- Job: guide and hold a 33 kg battery module that slides in level from the rear of a mobile robot.
- The module is 442 mm wide, 133 high and 378 deep behind its ears. Its four edges from front to back are chamfered 3 mm. The ears are 482.6 wide, with holes for M5 at 465 × 57.15, centred on the module's height.
- Datum: back of the ears y = 0, inward positive; rail tops z = 0; module's centreline x = 0.
- It is welded to two cross rails, each 40 mm wide, centred at y = 101 and y = 338.
- The hatch's sill lies at z = −1, and the module must clear it on its way in.
- Fitters reach the ear screws only from the rear.
- The robot climbs 1 in 12 ramps and brakes hard. Indoor air.
- 60 a year.

The module needs a floor to slide on, walls to steer it, and something behind the ears to take screws. One laser-cut and bent sheet of 3 mm S235 does all three, and welds straight to the rails.

The channel is 446 mm wide inside, which leaves 2 mm a side for sliding. Its floor lifts the module to z = 3, 4 mm over the sill. The walls are as high as the module, and at the rear each turns outward into a 24 mm flange for the ears. These flanges are tapped M5, so no nut has to be held behind them. The holes are drilled and tapped after bending: they come within 1 mm of the bend, which would pull them oval. Three millimetres gives nearly four threads; even a stop at 5 m/s² pulls with only 33 × 5 = 165 N, shared by four screws.

The floor stops 9 mm short of the flange face, and the flanges start 24 mm above the underside, so the bends do not run into each other. A 340 × 280 mm window takes out 2.2 kg and leaves a runner along each side.

CAD program (FreeCAD, mm):

```python
"""Battery tray. A channel in which the battery slides; its walls end in the flanges of a 19-inch rack.

Here y runs outward, to the robot's rear, with the back of the ears at y = 1038; the rail tops lie at z = 198.
"""

import FreeCAD as App
import Part
from FreeCAD import Vector


def grid_points(across, along):
    return [(i * across / 2, k * along / 2) for i in (-1, 1) for k in (-1, 1)]


POST = 60
FLOOR_Z = 128
FLOOR_T = 10
FLOOR_TOP = FLOOR_Z + FLOOR_T
BATTERY = (442, 380, 133)
RACK_HOLES = (465, 57.15)
RACK_Y = 1038
TRAY_Z = FLOOR_TOP + POST
TRAY_W, TRAY_T, TRAY_FRONT, TRAY_WINDOW, TRAY_FLANGE, TRAY_FLANGE_LOW = 446, 3, 664, (340, 280), 24, 24
BATTERY_Z = TRAY_Z + TRAY_T


def shifted(points, by):
    return [(x + by[0], y + by[1]) for x, y in points]


def rounded_face(points, radii):
    """A face in XY with square corners, each rounded by its radius; 0 leaves a corner sharp."""
    corners = [Vector(x, y, 0) for x, y in points]
    starts, ends = [], []
    for i, (corner, r) in enumerate(zip(corners, radii)):
        following = corners[(i + 1) % len(corners)]
        starts.append(corner + (corners[i - 1] - corner).normalize() * r)
        ends.append(corner + (following - corner).normalize() * r)
    edges = []
    for i, (corner, r) in enumerate(zip(corners, radii)):
        edges.append(Part.LineSegment(ends[i - 1], starts[i]).toShape())
        if r:
            centre = starts[i] + ends[i] - corner
            middle = centre + (corner - centre).normalize() * r
            edges.append(Part.Arc(starts[i], middle, ends[i]).toShape())
    return Part.Face(Part.Wire(edges))


def strip_section(outer, inner, bends, thickness, radius):
    """The section of a bent strip, from the corners of its two faces; bends tells for each corner whether outer is its outside."""
    outer_radii = [0] + [radius + thickness * outside for outside in bends] + [0]
    inner_radii = [0] + [radius + thickness * (not outside) for outside in bends] + [0]
    return rounded_face(outer + inner[::-1], outer_radii + inner_radii[::-1])


RACK_BOLTS = shifted(grid_points(*RACK_HOLES), (0, BATTERY[2] / 2))  # across, and up from the battery's underside
TRAY_END = RACK_Y - 2 * TRAY_T - 3  # of the floor; the walls run on into their flanges

x, t, top = TRAY_W / 2, TRAY_T, BATTERY_Z + BATTERY[2]
channel = strip_section([(-x - t, top), (-x - t, TRAY_Z), (x + t, TRAY_Z), (x + t, top)], [(-x, top), (-x, BATTERY_Z), (x, BATTERY_Z), (x, top)], [True, True], t, t)
flange = strip_section([(x, TRAY_END), (x, RACK_Y), (x + TRAY_FLANGE, RACK_Y)], [(x + t, TRAY_END), (x + t, RACK_Y - t), (x + TRAY_FLANGE, RACK_Y - t)], [True], t, t)

flange.translate(Vector(0, 0, TRAY_Z + TRAY_FLANGE_LOW))
right = flange.extrude(Vector(0, 0, top - TRAY_Z - TRAY_FLANGE_LOW))
left = right.mirror(Vector(0, 0, 0), Vector(1, 0, 0))
channel.Placement = App.Placement(Vector(0, TRAY_FRONT, 0), App.Rotation(Vector(1, 0, 0), 90))
tray = channel.extrude(Vector(0, TRAY_END - TRAY_FRONT, 0))
tray = tray.multiFuse([right, left]).removeSplitter()

window = rounded_face(shifted(
    [(-TRAY_WINDOW[0] / 2, -TRAY_WINDOW[1] / 2), (TRAY_WINDOW[0] / 2, -TRAY_WINDOW[1] / 2),
     (TRAY_WINDOW[0] / 2, TRAY_WINDOW[1] / 2), (-TRAY_WINDOW[0] / 2, TRAY_WINDOW[1] / 2)],
    (0, (TRAY_FRONT + TRAY_END) / 2)), [15] * 4)
window.translate(Vector(0, 0, TRAY_Z))
tray = tray.cut(window.extrude(Vector(0, 0, t)))
for across, up in RACK_BOLTS:
    tray = tray.cut(Part.makeCylinder(2.5, t, Vector(across, RACK_Y, BATTERY_Z + up), Vector(0, -1, 0)))

result = tray
Part.show(result)
```
